A rubber wiper, 3 mm thick and 66.7 by 38.7 mm, closes each end of a linear guide carriage, and this piece stiffens it and fastens it to the plastic end cap. From the rail's middle plane and the bed, the cap has an M6 port at 39 mm up, where a nut or plug clamps the piece through a 12 mm washer, and under its legs two lugs, 26.5 out and about 2.4 mm square, which hang in recesses 7.4 wide and 7.9 deep, from 9.3 down to 7.5 up, and stand 3.4 to 5.8 mm behind its front. The rail, 34 wide and 29 high, passes through, and the rubber needs at least 1.5 mm round it free of this piece; coolant is about, and 120,000 are needed a year.

A flat plate with two bent hooks does the job, so I stamp it from 1 mm DC01 sheet and phosphate it as a ground for the bonding agent. That agent must go on before the rubber is moulded, since phosphate alone does not hold rubber.

The hooks go on from below: each is 7 mm wide and 7.5 mm long, with an eye of 3.4 by 3 mm that slips over a lug. The webs beside the eye are 1.8 mm and the one at its end 1.5 mm, all wider than the sheet is thick, so they can be pierced cleanly. With the port clamped through a 6.2 mm hole, the plate is held at three places and comes off without touching the cap's own screws.

The opening stays 2 mm or more from the rail, which leaves the lip free to bend. Four 4 mm holes let rubber through the plate and key it there as well as by the bond.

CAD program (build123d, mm):

```python
"""End seal core."""

from build123d import *

RAIL_W, RAIL_H, WAIST_W, RAIL_TOP_W = 34, 29, 24, 25
FOOT_H = 5.5
ROW_MID_Z = 24.25
LEG_X = 16.2
UPPER_SCREW, LOWER_SCREW = (15, 40.5), (28, ROW_MID_Z)
CAP_W = 67
CAP_TOP_Z = 46.5
PORT_Z = 39
PLAY = 0.1
CORE_T, CORE_INSET, CORE_GAP, CORE_R, CORE_Z, KEY_HOLE_D, PORT_CLEAR_D = 1, 1.4, 2.2, 1, 10.5, 4, 6.2
HOOK_X, HOOK_Z, HOOK_W, HOOK_L, HOOK_R = 26.5, 7.8, 7, 7.5, 0.5
EYE_Y = 4.5
EYE_W = 3.4
EYE_L = 3
SCREWS = [(side * x, z) for x, z in (UPPER_SCREW, LOWER_SCREW) for side in (1, -1)]
FLARE_Z = FOOT_H + (RAIL_W - WAIST_W) / 2


def mirrored(half):
    """A whole outline from its right half."""
    return half + [(-x, z) for x, z in reversed(half)]


def rail_notch(gap):
    """The right half of a plain polygon that keeps roughly a gap from the rail, from the top down."""
    head, waist = RAIL_W / 2 + gap, WAIST_W / 2 + gap
    return [(RAIL_TOP_W / 2 + gap, RAIL_H + gap), (head, RAIL_H + gap - (RAIL_W - RAIL_TOP_W) / 2), (head, ROW_MID_Z - gap),
            (waist, ROW_MID_Z - gap - (head - waist)), (waist, FLARE_Z + gap / 2)]


CORE_X, BEND_Z = CAP_W / 2 - CORE_INSET, HOOK_Z + CORE_T + HOOK_R


def core_outline(hook_end):
    """The corners of a core, with its hooks ending at that z."""
    inner, outer = HOOK_X - HOOK_W / 2, HOOK_X + HOOK_W / 2
    return mirrored(rail_notch(CORE_GAP) + [(LEG_X, CORE_Z), (inner, CORE_Z), (inner, hook_end), (outer, hook_end),
                                            (outer, CORE_Z + CORE_R), (CORE_X, CORE_Z + 2 * CORE_R), (CORE_X, CAP_TOP_Z - CORE_INSET)])


def core_hook():
    with BuildPart() as hook:
        with BuildSketch(Plane.YZ.offset(HOOK_X) * Pos(HOOK_R, BEND_Z)):
            Circle(HOOK_R + CORE_T)
            Circle(HOOK_R, mode=Mode.SUBTRACT)
            Rectangle(HOOK_L, HOOK_L, align=Align.MAX, mode=Mode.INTERSECT)
        extrude(amount=HOOK_W / 2, both=True)
        with BuildSketch(Plane.XY.offset(HOOK_Z) * Pos(X=HOOK_X)) as tab:
            with Locations((0, (HOOK_R + HOOK_L) / 2)):
                Rectangle(HOOK_W, HOOK_L - HOOK_R)
            fillet(tab.vertices().group_by(Axis.Y)[-1], CORE_R)
            with Locations((0, EYE_Y)):
                RectangleRounded(EYE_W, EYE_L, HOOK_R, mode=Mode.SUBTRACT)
        extrude(amount=CORE_T)
    return hook.part


with BuildPart() as core:
    with BuildSketch(Plane.XZ) as plate:
        Polygon(*core_outline(BEND_Z), align=None)
        fillet(plate.vertices().filter_by(lambda corner: corner.Y > BEND_Z + PLAY), CORE_R)
        with Locations(*SCREWS):
            Circle(KEY_HOLE_D / 2, mode=Mode.SUBTRACT)
        with Locations((0, PORT_Z)):
            Circle(PORT_CLEAR_D / 2, mode=Mode.SUBTRACT)
    extrude(amount=CORE_T)
    add([core_hook(), core_hook().mirror(Plane.YZ)])

result = core.part
```
